We need 400 of these a year, one for each benchtop slide stainer. The gas spring that balances the hood has its foot on the left wall, a 2 mm stainless sheet that is too thin to hold the pivot screw. This part backs the wall there, on its outer side.

Take the pivot axis as datum. An M4 screw comes from inside, through a spacer bush and a 4.5 mm hole in the wall. The middle of the spring's eye is 11 mm in from the wall's inner face. The side panel is 28.5 mm beyond the wall's outer face.

The spring is also the hood's open stop. A 40 N shove at the hood's edge, 430 mm from the hinge, acts against a spring lever of 19 mm, so it pulls the foot almost straight up with 40 × 430 / 19 = 900 N. Some solvent vapour can reach the part.

Two things are missing in a 2 mm wall: thread length and stiffness. At 0.7 mm pitch the wall would give an M4 screw fewer than three turns. A 6 mm plate gives eight.

The 900 N acts 13 mm from the face where plate and wall meet, so it also tries to tip the plate. I made it 40 mm square, so that this moment reaches the thin wall as a pair of forces far apart: 900 × 13 / 40 = 290 N at the upper and lower edges.

It is cut by laser from stainless 304, the same family as the wall, so the two can be welded. The M4 thread goes right through the middle, and the screw's tip can stand out into the free space behind. The corners have 12 mm radii. There is nothing to bend.

CAD program (CadQuery, mm):

```python
"""Strut boss. Backs the left wall at the gas spring's foot, which takes the hood's open stop.

The origin is the whole machine's, not the pivot axis. That axis runs along y at x = 180, z = 258;
the wall's outer face is at y = 30, and +y points into the machine, z up.
"""

import cadquery as cq

BAR_T = 6
LEFT_OUT = 30
STRUT_FOOT = (180, 258)
STRUT_BOSS = 40

result = (
    cq.Workplane("XZ", origin=(STRUT_FOOT[0], LEFT_OUT, STRUT_FOOT[1]))
    .rect(STRUT_BOSS, STRUT_BOSS)
    .extrude(BAR_T)
    .edges("|Y")
    .fillet(12)
    .faces(">Y")
    .workplane()
    .hole(4)  # M4, strut foot
)
```
